A toy's small motor is pushed up from below into either of two like seats, and this part closes that seat and keeps the motor pressed home while it shakes with 5 N. Measured from the seat's lower rim on the motor's axis, the 20 x 15 mm body, flats facing y, ends 2.3 mm down, its 10 mm round tail ends 4.3 mm down, and two solder tags reach out to y 9.8, each with a 1 mm lead that leaves sideways at y 8.6, its middle 0.9 mm below the rim. An 8 x 2 mm rubber pad goes under the tail and must be squeezed by 0.4 mm, which gives about 55 N; 2.3 mm tapping screws with 4.4 mm heads enter bosses at x ±16. A child fits it with a screwdriver, and 100,000 are made a year.

The pad does the clamping, so the depth to its seat matters most: 4.3 + 2 - 0.4 = 5.9 mm below the rim. A round well at that depth, 10.15 mm across below its lead-in, centres the tail and holds the pad. The rest of the cup is 3 mm deep and stays 0.7 mm clear of the motor, so that only the rubber presses it upwards.

The cup follows the motor's round outline on one side and is square on the other, where the tags need room. A slot 0.85 mm wide in each side grips a 1 mm lead and keeps a pull off the solder joint. The slots open at the rim, so the leads are laid in, not threaded.

Two ears as deep as the cup take the screws, whose heads sink in and clamp on the last 1.6 mm. It is moulded in ABS, and everything draws along the motor's axis, so a plain two-part mould makes it.

The part in CadQuery (millimetres):

```python
"""Motor cover. A cup with two ears that clamps the motor in either seat; its rim is z = 0."""

import math
import cadquery as cq

DRAFT = 0.6
LEAD_IN = 0.3
SEAT_D = 20.3
SEAT_FLATS = 15.3
TOWER_H = 13.3
TOWER_WALL = 1.8
SKIRT_Z = -11.2
MOTOR_Z = TOWER_H - TOWER_WALL  # the seats' roof, on which the cover's pad presses the motor's front face; like SKIRT_Z, the seats' lower rim, it is a height from the top of the plate that carries the seats
COVER_SCREW_X = 16
COVER_BOSS_D = 6.6
COVER_FLOOR, COVER_CLEAR = 1.5, 0.7
COVER_TAG_ROOM = 10.4
COVER_EAR_T = 1.6
COVER_HEAD_HOLE = 4.7
TAIL_PLAY = 0.15
PAD_T = 2
PAD_SQUEEZE = 0.4
LEAD_Y, LEAD_NOTCH_DEPTH = 8.6, 1.6
SCREW_HOLE = 2.6
MOTOR_L = 25
TAIL_L = 2
TAIL_D = 10
COVER_DEPTH = SKIRT_Z - MOTOR_Z + MOTOR_L + COVER_CLEAR
PAD_DEPTH = SKIRT_Z - MOTOR_Z + MOTOR_L + TAIL_L + PAD_T - PAD_SQUEEZE
LEAD_GRIP = 0.85
DOWN = cq.Vector(0, 0, -1)


def lean(height, angle=DRAFT):
    return abs(height) * math.tan(math.radians(angle))


def lead_slot(depth):
    """The section of a slot that pinches a lead; its flared mouth is at y = 0, its floor below."""
    side = ((LEAD_GRIP / 2 + LEAD_IN / 2, 0), (LEAD_GRIP / 2, -LEAD_IN), (LEAD_GRIP / 2, -depth))
    return [*[(-x, y) for x, y in side], *side[::-1]]


def cover_outline(plane, wall):
    """Round like the motor on one side, square over its solder tags on the other."""
    r, flat, top = SEAT_D / 2 + wall, SEAT_FLATS / 2 + wall, COVER_TAG_ROOM + wall
    corner = 0.5 + wall
    angle = math.asin(flat / r)
    flat_x = r * math.cos(angle)
    mid_x, mid_y = r * math.cos(angle / 2), -r * math.sin(angle / 2)
    return (
        plane.moveTo(flat_x, -flat)
        .threePointArc((mid_x, mid_y), (r, 0))
        .lineTo(r, top - corner)
        .tangentArcPoint((-corner, corner))
        .lineTo(corner - r, top)
        .tangentArcPoint((-corner, -corner))
        .lineTo(-r, 0)
        .threePointArc((-mid_x, mid_y), (-flat_x, -flat))
        .close()
    )


def cover_block(wall, depth):
    """The outline taken down from the rim, narrowing by 1 degree."""
    rim = cover_outline(cq.Workplane("XY"), wall)
    return cover_outline(rim.workplane(offset=-depth), wall - lean(depth, 1)).loft()


height, well_r = COVER_DEPTH + COVER_FLOOR, (TAIL_D + TAIL_PLAY) / 2
ear_d = COVER_BOSS_D + 0.6
ear_end_d = ear_d - 2 * lean(height, 1)
ears = (
    cq.Workplane("XY")
    .slot2D(2 * COVER_SCREW_X + ear_d, ear_d)
    .workplane(offset=-height)
    .slot2D(2 * COVER_SCREW_X + ear_end_d, ear_end_d)
    .loft()
)
cover = cover_block(COVER_FLOOR, height).union(ears).edges("<Z").fillet(0.4)
cover = cover.cut(cover_block(0.1, COVER_DEPTH))
cover = cover.cut(
    cq.Workplane("XY").rarray(2 * COVER_SCREW_X, 1, 2, 1).circle(SCREW_HOLE / 2).extrude(-height)
)
for x in (-COVER_SCREW_X, COVER_SCREW_X):
    cover = cover.cut(
        cq.Workplane(
            obj=cq.Solid.makeCone(
                COVER_HEAD_HOLE / 2,
                COVER_HEAD_HOLE / 2 + lean(height),
                height,
                cq.Vector(x, 0, -COVER_EAR_T),
                DOWN,
            )
        )
    )

# A well centres the motor's tail and holds the pad
well_h = PAD_DEPTH - COVER_DEPTH
well_top = cq.Vector(0, 0, -COVER_DEPTH)
well = cq.Solid.makeCone(
    well_r + COVER_FLOOR, well_r + COVER_FLOOR - lean(well_h, 1), well_h, cq.Vector(0, 0, -height), DOWN
)
cover = cover.union(cq.Workplane(obj=well)).edges("<Z").fillet(0.8)
cover = cover.cut(
    cq.Workplane(obj=cq.Solid.makeCone(well_r, well_r - lean(well_h), well_h, well_top, DOWN))
).cut(
    cq.Workplane(obj=cq.Solid.makeCone(well_r + LEAD_IN, well_r - LEAD_IN, 2 * LEAD_IN, well_top, DOWN))
)

# A slot in each side grips a motor lead
cover = cover.cut(
    cq.Workplane("YZ", origin=(0, LEAD_Y, 0))
    .polyline(lead_slot(LEAD_NOTCH_DEPTH))
    .close()
    .extrude(SEAT_D, both=True)
)

result = cover
```
